This part carries a pusher motor at the very end of a drone's fuselage. The datum is the rear face of a nylon liner in the tail.

The liner has a bore of 38.2 mm, 11 mm deep, and its rear face reaches out to about 43 mm diameter. Four round air grooves of 8 mm diameter, centred 16 mm from the axis, run along the bore at 45° to the vertical. They reach out to 20 mm from the axis and are about 5.5 mm wide where they open into the bore. The tail's ASA shell, 46 mm across, lies round the liner and ends 0.6 mm ahead of the datum. Four radial holes for M3 screws go through both, 6.5 mm ahead of the datum, 22.5° either side of vertical, above and below.

The motor is 50 mm across. It takes four M4 screws on a 30 mm circle, on the vertical and horizontal, with 8 mm of thread. Four air holes of 8.5 mm lie on a 36 mm circle, at 45° to the screws. Air comes from inside the tail.

Loads are 80 N of thrust toward the nose and 2.6 N m of torque, with vibration and a warm motor. The motor must come off for service with its carrier. 120 a year.

Thrust pushes the part into the tail, so a flange should take it and the screws only the torque. The flange is 46 mm across and 2 mm thick and bears on the liner's end. Ahead of it a 38 mm spigot centres the part, for 12 mm in all.

The torque puts 2.6 / 0.019 / 4 = 34 N on each radial M3 screw. Their threads are 8 mm deep and run between vents and motor holes, with 1.4 mm of metal left beside a vent.

Four 8 mm vents face the motor's own. They break out through the spigot's side and leave 1 mm at the flange's rim. They reach 2 mm further out than the liner's grooves, so the liner covers over a quarter of each vent and about 36 mm² stays open. A 14 mm eye opens the centre. The motor's M4 screws pass from inside through 4.5 mm holes.

I choose aluminium 6061-T6 because the motor's screws then clamp only metal and stay tight under a warm motor, where a plastic would creep. The radial screws clamp the plastic shell and liner, which do creep, so they have a nylon patch that keeps them from turning out. The round form is turned, then the vents are milled and the holes drilled in a jig. Anodising protects it.

The part in CadQuery (millimetres):

```python
"""Firewall. z points to the tail and -y up. z = 0 is the flange's rear face; the datum, the liner's rear face, lies at z = -2."""

import cadquery as cq

M4_HOLE = 4.5
FIREWALL_D, FIREWALL_T, FIREWALL_EYE, FIREWALL_BREAK, FIREWALL_THREAD = 38, 12, 14, 0.5, 8
FIREWALL_FLANGE, FIREWALL_VENTS = (46, 2), (8, 36)  # the flange bears the thrust; the vents, with their circle, face those of the motor
FIREWALL_SCREW_IN, FIREWALL_SCREW_TURN = 8.5, 22.5  # two diameters of shell stay behind each screw; from upright, between vents and motor screws
PUSHER_MOTOR = {"d": 50, "h": 50, "base": 8, "stack": 30, "cap": 7, "shaft": 8, "bearing": (16, 5), "screws": (4, 30), "slots": 12}
FIREWALL_SCREWS = [upright + s * FIREWALL_SCREW_TURN for upright, s in ((0, 1), (180, -1), (180, 1), (0, -1))]

disc = (
    cq.Workplane("XY")
    .circle(FIREWALL_D / 2)
    .extrude(-FIREWALL_T)
    .faces("<Z")
    .edges()
    .chamfer(FIREWALL_BREAK)
    .union(cq.Workplane("XY").circle(FIREWALL_FLANGE[0] / 2).extrude(-FIREWALL_FLANGE[1]))
    .faces(">Z")
    .workplane(origin=(0, 0, 0))
    .hole(FIREWALL_EYE)
    .polarArray(PUSHER_MOTOR["screws"][1] / 2, 0, 360, 4)
    .hole(M4_HOLE)
    .polarArray(FIREWALL_VENTS[1] / 2, 45, 360, 4)
    .hole(FIREWALL_VENTS[0])
)

rim = cq.Workplane("XZ", origin=(0, -FIREWALL_D / 2, -FIREWALL_SCREW_IN))
thread = rim.circle(1.5).extrude(-FIREWALL_THREAD)  # M3
pilot = rim.circle(1.25).extrude(-(FIREWALL_D / 2 - 5))  # its pilot runs on into the eye
screw = thread.union(pilot)
for angle in FIREWALL_SCREWS:
    disc = disc.cut(screw.rotate((0, 0, 0), (0, 0, 1), angle))

result = disc
```
